- The moving lower jaw of a robot's mask-like face; it opens 15° as the robot speaks.
- Datum: the point where the head's nod and tilt axes cross; −y is forward, z up.
- The jaw turns about a line along x through y = −15, z = 54.
- Its outside continues the face's curved surface, which is supplied. That surface starts at z = −28 and includes the lower lip.
- The face leaves an opening 46 mm wide, up to z = 22, with rounded top corners.
- A flat drive lever ends against the plane x = −18. It has two 3.4 mm holes at y = −62, z = 8 and −2.
- Load: 0.3 N m at most from the drive.
- Indoors, close to visitors' eyes; six a year.

Six doubly curved shells a year cannot repay a mould, so the chin is powder printed in PA12. It is cut from the same surface as the face, which makes the closed mouth read as one form.

The wall is 2.5 mm, light enough for quick speech. At the lip it thickens to 7.5 mm, because the inside does not follow the lip's 5 mm ridge. At 44 mm wide and with its top at z = 20, the chin keeps 1 mm clear at each side and 2 mm at the lip. The back is open, ending at y = −52.

A solid lug grows from the inside of the skin to meet the lever at x = −18. It is 10 mm wide and 20 mm high. Two 2.3 mm holes take 2.9 mm tapping screws, which cut their own thread in the nylon. At 0.3 N m and about 70 mm from the pivot, the lever pushes with only 4 N, so inserts are unnecessary.

CAD program (CadQuery, mm):

```python
"""Chin."""

import math
import cadquery as cq

FACE_ROWS = [(-28, 20, -70, -36, 2), (-21, 35, -79, -14, 2.1), (-10, 49, -83, 12, 2.2), (3, 60, -83, 34, 2.3, 1, 40),
             (18, 68, -83, 50, 2.3, 5, 40), (33, 73, -83, 61, 2.4, 3, 34), (48, 76, -83, 68, 2.4, 3, 24), (63, 77, -84, 74, 2.5, 19, 24),
             (78, 78, -83, 78, 2.6, 15, 18), (93, 78, -81, 80, 2.6, 10, 14), (108, 78, -80, 80, 2.6, 5, 12),
             (123, 78, -81, 80, 2.6, 2, 12), (138, 77, -81, 80, 2.6)]
FACE_WALL = 2.5
MOUTH_Z, CHIN_W = 20, 44
JAW_X = -21
JAW_SCREWS = [(-62, 8), (-62, -2)]


def sculpted(rows, wall=0):
    """A smooth solid through level sections (z, half width, front y, back y, fullness[, height and width of a ridge in front]).
    With wall: the room inside it, open at the top."""
    sections = []
    for k, (z, half, front, back, fullness, *ridge) in enumerate(rows):
        low, high = rows[max(k - 1, 0)], rows[min(k + 1, len(rows) - 1)]
        side, fore, aft = (wall * math.hypot(1, (high[i] - low[i]) / (high[0] - low[0])) for i in (1, 2, 3))
        half, front, back = half - side, front + fore, back - aft
        z += wall if k == 0 else bool(wall) if k == len(rows) - 1 else 0
        points = []
        for step in range(40):
            t = math.tau * step / 40
            t -= 0.55 * math.sin(t)
            reach = (abs(math.sin(t)) ** fullness + abs(math.cos(t)) ** fullness) ** (-1 / fullness)
            x, y = half * reach * math.sin(t), (front + back) / 2 - (back - front) / 2 * reach * math.cos(t)
            rise = ridge[0] * math.exp(-(2 * x / ridge[1]) ** 2) if ridge and not wall and math.cos(t) > 0 else 0
            points.append(cq.Vector(x, y - rise, z))
        edge = cq.Edge.makeSpline(points[20:] + points[:20], periodic=True, parameters=list(range(41)))
        sections.append(cq.Wire.assembleEdges([edge]))
    return cq.Workplane(obj=cq.Solid.makeLoft(sections))


# lug for the jaw lever
lug = cq.Workplane("XY").box(10, 33, 20, centered=False).translate((JAW_X + 3, -90, -7))
room = sculpted(FACE_ROWS, FACE_WALL).cut(lug)

chin_block = (
    cq.Workplane("XZ", origin=(0, -52, 0))
    .moveTo(0, (MOUTH_Z - 50) / 2)
    .rect(CHIN_W, MOUTH_Z + 50)
    .extrude(58)
    .edges("|Y and >Z")
    .fillet(3)
)
screws = (
    cq.Workplane("YZ", origin=(JAW_X + 3, 0, 0))
    .pushPoints(JAW_SCREWS)
    .circle(2.3 / 2)
    .extrude(10)
)

chin = sculpted(FACE_ROWS).cut(room).intersect(chin_block).cut(screws)

result = chin
```
